This body joins a servo motor's two ends and carries heat out of its stator. Measure z rearward from its front face. Seen from the front with the cable side on the right, y runs down across that side, and angles turn clockwise from its middle.

1. Length 77, within 80 square. Clear four 10 mm screw heads on a 90 circle at 45°.
2. End spigots 75.33, 5 long in front and 4.2 behind, each with an O-ring standing proud.
3. Stator 75.1 ±0.045, z 19 to 63, entered from the front, stopped at its rear and held against 7.17 N m at 100 °C. A 72.8 ring stands behind it.
4. Four M4 tie screws pass on an 84 circle at 31.5° and every 90°.
5. Cable side: a terminal block's plug, 14.06 across by 4.06, at z 70.5; M3 earth screw at z 37.2, y 9.5; M2.5 screws at z 39 and 69, y ±17, outside a gasket 29 wide.
6. 20,000 a year.

An extrusion gives a thin, draft-free wall and the four screw ports in one section. In 6063-T6 it also conducts heat well. The length is sawn, bored, milled on one side and anodised, with the end faces and the earth screw's seat masked.

The section is a cross: 52 mm flats, with corners cut to radius 39.7 to pass the screw heads. Ten fine grooves run along each side of every flat.

The stator seat is bored to 75.0, so the core is 0.1 mm tight. The largest core is 0.145 mm tight. If it did not yield, the wall would see 0.145/75 × 70,000 = 135 MPa on average, against a yield point of at least 170 MPa. The thin places stretch more than the thick ones and may just yield, but at a mean stretch of 0.2 % this costs a little grip and does not crack the wall.

At 100 °C the aluminium outgrows the steel core by (23.4 − 12) × 10⁻⁶ × 75 × 80 = 0.068 mm. The mean fit keeps 0.03 mm, but the smallest core, 0.055 mm tight when cold, is then 0.013 mm loose. The core is therefore shrunk in at 150 °C with retaining compound, which must be able to carry the torque alone. That takes 7,170/(37.5 × π × 75 × 44) = 0.02 MPa of shear, and such a compound holds several MPa at that heat. A 73.4 land stops the core and lets the ring behind it pass. The ends are bored to 75.4, so the stator enters freely, and they open at 20° to lead in the O-rings.

At y ±17 the wall is over 6 mm thick, against 2.3 to 2.5 in the middle of the flat. The M2.5 holes can therefore stay blind, and no water gets in through them.

The part in FreeCAD (millimetres):

```python
"""Housing. z = 0 is its front face; Z points rearward and X to the cable side.

Names that end in _AT, and CORE_END, count from the motor's mounting face, 8 in front of that; SHIELD_AT is the housing's rear face.
"""

import math
import FreeCAD as App
import Part
from FreeCAD import Vector

FRAME = 80
HOUSING_AT = 8
SHIELD_AT = 85
FLAT_W, LOBE_R, RELIEF_D, RELIEF_R = 52, 4, 79.4, 1  # cross-shaped section: the corners are open for ISO 4762 M6 screws on DIN 7980 washers
TIE_PCD = 84
TIE_ANGLE = 31.5
TIE_HOLE = 4.5
FLUTE_FROM, FLUTE_PITCH, FLUTES, FLUTE_W, FLUTE_DEPTH = 15, 0.7, 10, 0.6, 0.06
SPIGOT_BORE, STATOR_BORE, STOP_BORE, STOP_L, STOP_RAMP = 75.4, 75, 73.4, 1.5, 20
FRONT_SPIGOT_L = 5
RING_LEAD_IN, RING_LEAD_ANGLE = 1.5, 20
CORE_AT, SHEET, SHEETS = 27, 0.5, 88
CORE_L = SHEET * SHEETS
CORE_END = CORE_AT + CORE_L
SMALL_SCREW = 2.5
BOX_AT = 62
BOX_SCREW_PITCH = 30
BOX_SCREW_Y = 17
BOX_TAP_DRILL, BOX_TAP_L, BOX_DRILL_L = 2.05, 4.1, 4.8  # blind holes, outside the gasket
WINDOW_AT = 78.5
WINDOW_L = 14
WINDOW_W = 4
EARTH_AT = 45.2
EARTH_Y = 9.5
EARTH_SCREW = 3

Z_AXIS = Vector(0, 0, 1)


def slope(height, angle):
    return height * math.tan(math.radians(angle))


MOUTH_D = SPIGOT_BORE + 2 * slope(RING_LEAD_IN, RING_LEAD_ANGLE)


def revolved(points):
    """A half section through (radius, z) points, revolved about Z."""
    corners = [Vector(r, 0, z) for r, z in points]
    return Part.Face(Part.makePolygon(corners + corners[:1])).revolve(Vector(0, 0, 0), Z_AXIS, 360)


def blind_thread(d, length, drill, depth):
    """A tapped hole along +Z, with the drill's point."""
    return revolved([(0, 0), (d / 2, 0), (d / 2, length), (drill / 2, length), (drill / 2, depth), (0, depth + slope(drill / 2, 31))])


def arc(start, middle, end):
    return Part.Arc(start, middle, end).toShape()


def line(start, end):
    return Part.LineSegment(start, end).toShape()


def housing_profile():
    """The extruded section without its bore and ports: fluted flats, rounded lobes and relieved corners."""
    edge, flat, relief = FRAME / 2, FLAT_W / 2, RELIEF_D / 2

    # one fluted flat, from lobe to lobe
    points = [Vector(edge, -flat + LOBE_R, 0)]
    for y in sorted(side * (FLUTE_FROM + k * FLUTE_PITCH) for side in (1, -1) for k in range(FLUTES)):
        points += [Vector(edge, y - FLUTE_W / 2, 0), Vector(edge - FLUTE_DEPTH, y, 0), Vector(edge, y + FLUTE_W / 2, 0)]
    points.append(Vector(edge, flat - LOBE_R, 0))

    # lobe, and the round between its flank and the relief circle
    lobe_mid = Vector(edge - LOBE_R + LOBE_R * math.sqrt(0.5), flat - LOBE_R + LOBE_R * math.sqrt(0.5), 0)
    lobe_end = Vector(edge - LOBE_R, flat, 0)
    round_y = flat + RELIEF_R
    round_x = math.sqrt((relief + RELIEF_R) ** 2 - round_y ** 2)
    centre = Vector(round_x, round_y, 0)
    round_start = Vector(round_x, flat, 0)
    round_end = centre * (relief / (relief + RELIEF_R))
    towards_mid = (round_start - centre) + (round_end - centre)
    round_mid = centre + towards_mid * (RELIEF_R / towards_mid.Length)
    relief_mid = Vector(relief * math.sqrt(0.5), relief * math.sqrt(0.5), 0)

    def across(p):
        """The point mirrored in the corner's diagonal."""
        return Vector(p.y, p.x, 0)

    quarter = Part.makePolygon(points).Edges + [
        arc(points[-1], lobe_mid, lobe_end),
        line(lobe_end, round_start),
        arc(round_start, round_mid, round_end),
        arc(round_end, relief_mid, across(round_end)),
        arc(across(round_end), across(round_mid), across(round_start)),
        line(across(round_start), across(lobe_end)),
        arc(across(lobe_end), across(lobe_mid), across(points[-1])),
    ]
    edges = [e.rotated(Vector(0, 0, 0), Z_AXIS, 90 * k) for k in range(4) for e in quarter]
    return Part.Face(Part.Wire(edges))


def housing_bore_line():
    """Front spigot seat, stator seat, the land that stops the stator, and rear spigot seat, by stations."""
    spigot, core, land, step = SPIGOT_BORE / 2, STATOR_BORE / 2, STOP_BORE / 2, HOUSING_AT + FRONT_SPIGOT_L + 2
    ramp_end = CORE_END + STOP_L + slope(spigot - land, 90 - STOP_RAMP)
    return [(MOUTH_D / 2, HOUSING_AT), (spigot, HOUSING_AT + RING_LEAD_IN), (spigot, step), (core, step + 1), (core, CORE_END), (land, CORE_END),
            (land, CORE_END + STOP_L), (spigot, ramp_end), (spigot, SHIELD_AT - RING_LEAD_IN), (MOUTH_D / 2, SHIELD_AT)]


def slot(x, length, width, depth):
    """A slot along Y, centred on (x, 0), cut along +Z."""
    r, y = width / 2, (length - width) / 2
    wire = Part.Wire([
        line(Vector(x + r, -y, 0), Vector(x + r, y, 0)),
        arc(Vector(x + r, y, 0), Vector(x, y + r, 0), Vector(x - r, y, 0)),
        line(Vector(x - r, y, 0), Vector(x - r, -y, 0)),
        arc(Vector(x - r, -y, 0), Vector(x, -y - r, 0), Vector(x + r, -y, 0)),
    ])
    return Part.Face(wire).extrude(Vector(0, 0, depth))


BOX_HOLES = [(way * BOX_SCREW_PITCH / 2, side * BOX_SCREW_Y) for way in (-1, 1) for side in (1, -1)]
BOX_SCREWS = [(BOX_AT + x, y) for x, y in BOX_HOLES]

length = SHIELD_AT - HOUSING_AT
# on the cable side: x runs rearward and z into the housing
side = App.Placement(Vector(FRAME / 2, 0, -HOUSING_AT), App.Rotation(Vector(0, 1, 0), -90))

part = housing_profile().extrude(Vector(0, 0, length))

# four ports for the tie screws
ports = []
for k in range(4):
    angle = math.radians(TIE_ANGLE + 90 * k)
    ports.append(Part.makeCylinder(TIE_HOLE / 2 + 0.1, length, Vector(TIE_PCD / 2 * math.cos(angle), TIE_PCD / 2 * math.sin(angle), 0)))
part = part.cut(ports)

part = part.cut(revolved([(0, 0), *[(r, z - HOUSING_AT) for r, z in housing_bore_line()], (0, length)]))

# window for the terminal block and M3 hole for the earth screw, both inside the gasket
side_cuts = [
    slot(WINDOW_AT, WINDOW_L, WINDOW_W, 10),
    Part.makeCylinder(EARTH_SCREW / 2, 10, Vector(EARTH_AT, EARTH_Y, 0)),
]
thread = blind_thread(SMALL_SCREW, BOX_TAP_L, BOX_TAP_DRILL, BOX_DRILL_L)
side_cuts += [thread.translated(Vector(x, y, 0)) for x, y in BOX_SCREWS]
part = part.cut([s.transformed(side.toMatrix()) for s in side_cuts])

result = part
Part.show(result)
```
